Eight cables drop through a steering turntable to a drive below it, and something must hold them in the slot so that no pull reaches their plugs and no steel edge rubs them. The slot is 92 × 22 mm over its round ends, in a 30 mm plate. From its middle along its length, the cables lie at −32 (8 mm thick), −21 (6), −10, 0 and 10 (7 each), and 19, 28 and 37 (6 each). Their plugs are already on. Half of the turntables are mirror images. The place is dusty and now and then wet, at 5 to 40 °C; 200 are needed a year.

A soft block pressed into the slot can hold both itself and the cables, with no screws. I cut it by laser from 12 mm EPDM sheet, which stands damp and needs no mould for 200 a year.

The outline is 93.5 × 23.5, 1.5 over the slot, so it stays in by its own squeeze. Each cable's hole is 0.5 under the cable. The plugs can't pass such holes, so a 1 mm slit runs from each one to the same long edge, and the cable is laid in sideways. Once the block is in the slot, its steel wall covers the slits' mouths, so no cable can slip out.

At least 3 mm of rubber stays between neighbouring holes. The block is the same from both faces apart from the order of the holes, so turning it over gives the mirrored hand.

The part in FreeCAD (millimetres):

```python
"""Cable grip. Turned over for the other hand."""

import FreeCAD as App
import Part
from FreeCAD import Vector

SLOT_L = 92
SLOT_W = 22
GRIP_T, GRIP_PRESS, GRIP_SLIT, GRIP_SQUEEZE = 12, 1.5, 1, 0.5  # the rubber that holds the cables in the turntable's slot
BAND = {"travel U": (7, -10), "travel V": (7, 0), "travel W": (7, 10), "servo power": (8, -32), "brake": (6, 19), "servo encoder": (6, -21), "travel encoder": (6, 28), "angle encoder": (6, 37)}


def grip_outline():
    """Each cable is laid in through a slit."""
    end = (SLOT_L + GRIP_PRESS) / 2
    r = (SLOT_W + GRIP_PRESS) / 2
    x = end - r
    slot = Part.Face(Part.Wire([
        Part.LineSegment(Vector(-x, -r, 0), Vector(x, -r, 0)).toShape(),
        Part.Arc(Vector(x, -r, 0), Vector(end, 0, 0), Vector(x, r, 0)).toShape(),
        Part.LineSegment(Vector(x, r, 0), Vector(-x, r, 0)).toShape(),
        Part.Arc(Vector(-x, r, 0), Vector(-end, 0, 0), Vector(-x, -r, 0)).toShape(),
    ]))
    openings = []
    for d, lane in BAND.values():
        circle = Part.makeCircle((d - GRIP_SQUEEZE) / 2, Vector(lane, 0, 0))
        openings.append(Part.Face(Part.Wire(circle)))
        openings.append(Part.makePlane(GRIP_SLIT, SLOT_W, Vector(lane - GRIP_SLIT / 2, -SLOT_W, 0)))
    return slot.cut(openings).Faces[0]


outline = grip_outline().translated(Vector(0, 0, -GRIP_T / 2))
result = outline.extrude(Vector(0, 0, GRIP_T)).removeSplitter()
Part.show(result)
```
